Two folding arms meet the plastic front frame of a drone, and we need one part on top of its deck that joins their sockets to each other and to the two body rails.

Datum: centreline x 0, y rearward from the rotors' midpoint, sizes in mm. Each socket offers M4 bolts at (±121.5, -170) and (±96.8, -218.1). Each rail has six M4 threads, at x ±98 and ±111, y -131, -113 and -95. All these seats are level.

Each arm lifts up to 150 N at 538 mm. The socket is 49 mm high, so at deck level it pushes inward with about 1.65 kN.

Bosses up to 8 mm across stand up at (±111, -206), (±84, -210) and (±121, -115). Keep |x| under 70 free from y -205 to -90, for access to the electronics. The frame's inner wall is at x ±128 behind y -186, and runs from there straight to (±84, -289). Across the back it stands at y -89.3. There is 9 mm of height. It is damp in there, with fertiliser about. We need 1,500 a year.

All seats are level, so a flat plate does the job: 3 mm 6061-T6, laser-cut, tumbled and anodised against the fertiliser. No bend or machining is needed.

The plan is a U. Its front bridge runs directly from socket to socket and is 20 mm wide, so 1,650 N over 60 mm² gives 27 MPa, before bending. With both ends held flat by the bolts, it would buckle at about 3.3 kN. Two legs run back along the rails and pick up all twelve rail threads. The space between them leaves the electronics open.

The socket holes are 4.2 mm, a close fit on the M4 bolts, because the arm's push enters there. The rail holes are 4.5 mm, which lets the plate settle on the sockets first and takes up the tolerance between frame and rails.

Four 8.8 mm holes clear the front bosses. The outer edge follows the frame's wall and steps in past the other two, and the corners are rounded to 4 mm.

CAD program (OpenSCAD, mm):

```openscad
// Front brace. Lies on the deck, and joins the front sockets to each other and to the rails.

$fn = 96;

CLEAR_4 = 4.5;
FITTED_4 = 4.2;
ROTOR_X = 632;
ROTOR_Y = 416;
ARM_SWEEP = 23;
ARM_L = 538;
SOCKET_POSTS = [[-28, 27], [-32, -27], [-3, -27], [16, -27]];
BRACE_PLAN = [
    [106.5, -236], [126.5, -187], [126.5, -150], [116.3, -128], [116.3, -90],
    [92, -90], [80, -140], [80, -196], [62, -216]
];
BRACE_T = 3;
BRACE_R = 4;
RAIL_X = 104.5;
RAIL_ROWS = [-131, -113, -95];
RAIL_SCREW_PITCH = 13;
CANOPY_SCREWS = [[58, -285, 486], [111, -206, 457], [121, -115, 452]];  // x, y, top of the boss
PLATE_SCREWS = [[66, -260], [84, -210]];
BOSS_HOLE_R = 4.4;
eps = 0.01;

// A plan from its half on +x.
function mirrored(half) = concat(
    half,
    [for (i = [len(half) - 1 : -1 : 0]) [-half[i][0], half[i][1]]]
);

module both_sides() {
    children();
    mirror([1, 0, 0]) children();
}

// Places children about the right front hinge, in the body's plan.
module on_arm() {
    translate([ROTOR_X, -ROTOR_Y, 0])
        rotate([0, 0, -ARM_SWEEP])
            translate([-ARM_L, 0, 0])
                children();
}

// Rounds the outer corners, then the inner ones.
module rounded(r) {
    offset(r = -r) offset(delta = r)
        offset(r = r) offset(delta = -r)
            children();
}

module hole(at, r) {
    translate([at[0], at[1], -eps])
        cylinder(r = r, h = BRACE_T + 2 * eps);
}

module brace() {
    difference() {
        linear_extrude(height = BRACE_T)
            rounded(BRACE_R)
                polygon(mirrored(BRACE_PLAN));

        both_sides() {
            on_arm()
                for (i = [0, 1])
                    hole(SOCKET_POSTS[i], FITTED_4 / 2);

            for (s = [-1, 1], y = RAIL_ROWS)
                hole([RAIL_X + s * RAIL_SCREW_PITCH / 2, y], CLEAR_4 / 2);

            for (at = [CANOPY_SCREWS[1], PLATE_SCREWS[1]])
                hole(at, BOSS_HOLE_R);
        }
    }
}

brace();
```
